- Job: the strut between the two castings that hold a car's wiper spindles.
- Datum: centre of the near end, z along the near casting's stub.
- Near stub: 16.7 mm diameter, enters 38 mm.
- Far stub: the same diameter and depth. The tube's far end is centred 336.2 mm along z and 26.2 mm to the side, and its axis is turned 8° that way.
- Each stub has hollows 1 mm deep at 16.5 and 29.5 mm from the tube's end: two opposite ones in each row, 55° clockwise from the plane of the two axes, looking into that end of the tube. The joint must hold against pull and twist.
- Worst load: 1.5 kN parallel to the tube, 45 mm off its axis, when the blades are frozen down.
- Wet, with road salt, -20 to 90 °C.
- 100,000 a year.

The load bends the tube with 1500 × 45 = 67.5 N m. A 20 x 1.5 mm tube has a section modulus of 375 mm³, so it sees 180 MPa, plus 17 MPa direct. Mild steel S235 yields at 235. With a 1 mm wall the sum would be 275.

The two stub axes meet 150 mm from the near end, so a single 8° bend joins them, leaving 188 mm to the far end. Its radius is 100 mm, five diameters, which bends without flattening and keeps both ends straight for the stubs.

The 17 mm bore slides over the stubs. Each end is then swaged down to 16.7 mm over 38 mm, to take out the play, and four dimples are pressed into the hollows. They lock the joint both ways without welding, so the zinc coating stays whole.

The model, in CadQuery:

```python
"""Frame tube."""

from math import cos, radians, sin, sqrt, tan
import cadquery as cq

TUBE_D, TUBE_WALL, TUBE_LEGS, TUBE_BEND, TUBE_R = 20, 1.5, (150, 188), 8, 100
TUBE_BORE = TUBE_D - 2 * TUBE_WALL
STUB_D = TUBE_BORE - 0.3
STUB_L = 38
CRIMPS, DIMPLE_ANGLE, DIMPLE_R, DENT_R, DIMPLE_DEEP = (16.5, 29.5), 55, 5, 3.7, 1  # two opposite dimples in each row
DIMPLE_AT = STUB_D / 2 + DIMPLE_R - DIMPLE_DEEP
FLIP = cq.Location((0, 0, 0), (0, 1, 0), 180)
TUBE_END = (
    cq.Location((0, 0, TUBE_LEGS[0]))
    * cq.Location((0, 0, 0), (0, 1, 0), TUBE_BEND)
    * cq.Location((0, 0, TUBE_LEGS[1]))
    * FLIP
)


def ring(bore, d, length):
    return cq.Workplane("XY").circle(d / 2).circle(bore / 2).extrude(length)


def dimples(radius):
    """Two opposite spheres around the tube."""
    return cq.Workplane("XY").polarArray(DIMPLE_AT, DIMPLE_ANGLE, 360, 2).sphere(radius)


crimped = True

bend = radians(TUBE_BEND)
tangent = TUBE_R * tan(bend / 2)
end_x, _, end_z = TUBE_END.toTuple()[0]
path = (
    cq.Workplane("XZ")
    .moveTo(0, 0)
    .lineTo(0, TUBE_LEGS[0] - tangent)
    .tangentArcPoint((tangent * sin(bend), TUBE_LEGS[0] + tangent * cos(bend)), relative=False)
    .lineTo(end_x, end_z)
)
part = cq.Workplane("XY").circle(TUBE_D / 2).circle(TUBE_BORE / 2).sweep(path)

if crimped:
    stub = ring(STUB_D, TUBE_D - TUBE_WALL, STUB_L).val()
    squeeze = ring(sqrt(TUBE_D**2 - TUBE_BORE**2 + STUB_D**2), 2 * TUBE_D, STUB_L).val()
    bumps = (
        dimples(DIMPLE_R)
        .intersect(cq.Workplane("XY").circle(TUBE_D / 2 - TUBE_WALL / 2).extrude(DIMPLE_R, both=True))
        .val()
    )
    dents = dimples(DENT_R).val()
    for end in (cq.Location(), TUBE_END):
        part = part.union(stub.moved(end)).cut(squeeze.moved(end))
        for z in CRIMPS:
            row = end * cq.Location((0, 0, z))
            part = part.union(bumps.moved(row)).cut(dents.moved(row))

result = part
```
